On a toy robot's left forearm, a dark grey knob fills a round hole in the white shell. It should echo the white knob moulded on the opposite side, which is 13 mm across, ends 27.8 mm from the forearm's long axis and has a dimpled face.

All distances are from that long axis, along the hole's centre line. The hole is 13.25 mm across. The shell there is nearly a cylinder, with its outside at 24 and its inside at about 22.8. Behind the hole the shell carries a rib 14 mm long, whose face lies at 19.6. The shell is in two halves that meet on a plane through the hole's centre, so they can close round the knob.

The only load is a child's finger pushing or picking. 100,000 a year, for indoor play.

The shell closes round the hole, so the knob can be trapped and needs neither glue nor screw. A flange 15.2 mm across and 1.2 mm thick lies behind the wall and overlaps the hole by about 1 mm all round. The flange's back sits at 19.8, which leaves 0.2 mm to the rib. A push lands on the rib, and a pull on the wall.

The knob is 8 mm high from the flange's back and ends at 27.8, level with its white counterpart. It is 13 mm across at the root and narrows slightly, both for draft and to enter the hole. The face has a rounded rim and a dimple 1.4 mm deep.

It is injection-moulded ABS, coloured right through, so it needs no paint. It is cored from behind, which leaves 1.2 mm under the dimple and up to 1.4 mm at the sides, and limits sink there. Over a flat-ended core the rim between them would be about 2.6 mm thick, and likely to sink on the face that shows. So the core has a ring from 8.4 to 9.8 mm across that reaches 1.3 mm beyond its end, which thins the rim to about 1.4 mm. All its surfaces draw along the axis, so a plain two-part tool makes it.

The part in CadQuery (millimetres):

```python
"""Forearm cap. Z runs outward along the hole's centre line from the flange's back, which lies 19.8 mm from the forearm's long axis."""

import cadquery as cq

WALL = 1.2
FLANGE_W = 1.1
FLANGE_T = 1.2
KNOB_D = 13
KNOB_END = 27.8
CAP_X = 19.8
DIMPLE_DEEP = 2.8

d = KNOB_D
length = KNOB_END - CAP_X
dimple = DIMPLE_DEEP / 2

r = d / 2 - 0.3
cap = (
    cq.Workplane("XZ")
    .moveTo(0, length - dimple)
    .lineTo(r - 3.2, length - dimple)
    .lineTo(r - 3, length)
    .lineTo(r - 1.6, length)
    .spline([(r - 0.6, length - 0.5), (r, length - 1.6)], includeCurrent=True)
    .lineTo(d / 2, FLANGE_T)
    .lineTo(d / 2 + FLANGE_W, FLANGE_T)
    .lineTo(d / 2 + FLANGE_W, 0)
    .lineTo(0, 0)
    .close()
    .revolve(360, (0, 0), (0, 1))
)

# The core's end carries a ring, which thins the rim round the dimple.
core = (
    cq.Workplane("XZ")
    .polyline([
        (0, length - dimple - WALL),
        (r - WALL - 0.8, length - dimple - WALL),
        (r - WALL - 0.77, length - 1.3),
        (r - WALL - 0.15, length - 1.3),
        (r - WALL - 0.05, length - dimple - 2.2),
        (d / 2 - WALL + 0.1, -0.1),
        (0, -0.1),
    ])
    .close()
    .revolve(360, (0, 0), (0, 1))
)

result = cap.cut(core)
```
